The spindle grips and turns a thin mandrel, up to 6 mm thick, that may be longer than the machine's opening and then sticks out behind. Two per machine, 24 a year.

Along the axis, from the mounting plate's face with the chuck side positive:
- Two bearings with 20 mm bores and the spacer between them fill −40 to +6 mm. An M20 x 1 lock nut, 10 mm long, clamps them from behind.
- A belt pulley, 14 mm bore and 22 mm long, sits from −73 to −51 mm. It has one M4 set screw, 4 mm from its rear end.
- A cap with a 26.6 mm hole surrounds the spindle from 8 to 13.5 mm.
- ER11 collets and their M14 x 0.75 nut go on the nose, which ends at +50 mm. The operator changes collets with two spanners.

Loads are 130 N of pull and 3.8 N m at peak, at up to 900 rpm.

The mandrel has to pass through, so a 7 mm bore runs the whole 123 mm and opens into the collet's 8 degree taper.

At the mouth the taper leaves only about 1 mm of steel under the M14 thread's root. That, and the wear of the collet seat, call for heat-treated 42CrMo4. The drive end is less critical: 3.8 N m on 14 mm with a 7 mm bore is about 7.5 MPa.

The bearings are clamped against a 26 mm collar, which leaves a 0.3 mm gap in the cap. Two flats on the collar, 22 mm apart and 12 mm long, hold the spindle while the collet nut is turned. A flat 10 mm long at the rear takes the pulley's set screw.

The spindle is turned, then the hardened journal and the collet seat are ground in one holding, so that the mandrel runs true to the bearings.

The model, in OpenSCAD:

```openscad
// Spindle.

$fn = 96;
eps = 0.01;

LEAD_IN = 0.5;

SHOULDER_Z = 6;
PULLEY_Z = -73;
PULLEY_L = 22;
NOSE_Z = 50;
SPINDLE_BORE = 7;
DRIVE_D = 14;
DRIVE_FLAT = 6.2;
FLAT_L = 10;
TAPER_D = 11;  // ER11 collet seat, DIN 6499
TAPER_ANGLE = 8;
TAPER_L = (TAPER_D - SPINDLE_BORE) / 2 / tan(TAPER_ANGLE);
NOSE_THREAD = [14, 0.75, 41, NOSE_Z];  // diameter, pitch, from, to
NUT_THREAD = [20, 1, PULLEY_Z + PULLEY_L, -41];
RELIEFS = [[18.4, -41, -38.5], [19.4, SHOULDER_Z - 2, SHOULDER_Z], [12.8, 38.5, 41]];
SPANNER = 22;  // flats that hold the spindle while its collet nut is tightened
SPANNER_Z = 29;
SPANNER_W = 12;
SPINDLE_STEPS = [
    [DRIVE_D, PULLEY_Z, NUT_THREAD[2]],
    [NUT_THREAD[0], NUT_THREAD[2], NUT_THREAD[3]],
    RELIEFS[0],
    [20, RELIEFS[0][2], RELIEFS[1][1]],
    RELIEFS[1],
    [26, SHOULDER_Z, RELIEFS[2][1]],
    RELIEFS[2],
    [NOSE_THREAD[0], NOSE_THREAD[2], NOSE_THREAD[3]]
];

// A turned contour [radius, z] from lengths [diameter, from, to], with a lead-in on each free corner.
function contour(steps) = [
    for (k = [0 : len(steps) - 1])
        let (
            d = steps[k][0],
            start = steps[k][1],
            end = steps[k][2],
            r = d / 2,
            broken = r - LEAD_IN,
            free = [for (j = [k - 1, k + 1])
                j < 0 || j >= len(steps) || d - steps[j][0] > 2 * LEAD_IN]
        )
        each concat(
            free[0] ? [[broken, start], [r, start + LEAD_IN]] : [[r, start]],
            free[1] ? [[r, end - LEAD_IN], [broken, end]] : [[r, end]]
        )
];

// What is revolved for the turned piece.
module half_section() {
    polygon(concat(contour(SPINDLE_STEPS), [
        [TAPER_D / 2, NOSE_Z],
        [SPINDLE_BORE / 2, NOSE_Z - TAPER_L],
        [SPINDLE_BORE / 2, PULLEY_Z]
    ]));
}

module spindle() {
    difference() {
        rotate_extrude() half_section();

        // for the pulley's set screw
        translate([DRIVE_FLAT, -DRIVE_D / 2, PULLEY_Z - eps])
            cube([DRIVE_D - DRIVE_FLAT, DRIVE_D, FLAT_L + eps]);

        for (a = [0, 180])
            rotate(a)
                translate([SPANNER / 2, -SPANNER / 2, SPANNER_Z - SPANNER_W / 2])
                    cube([SPANNER / 2, SPANNER, SPANNER_W]);
    }
}

spindle();
```
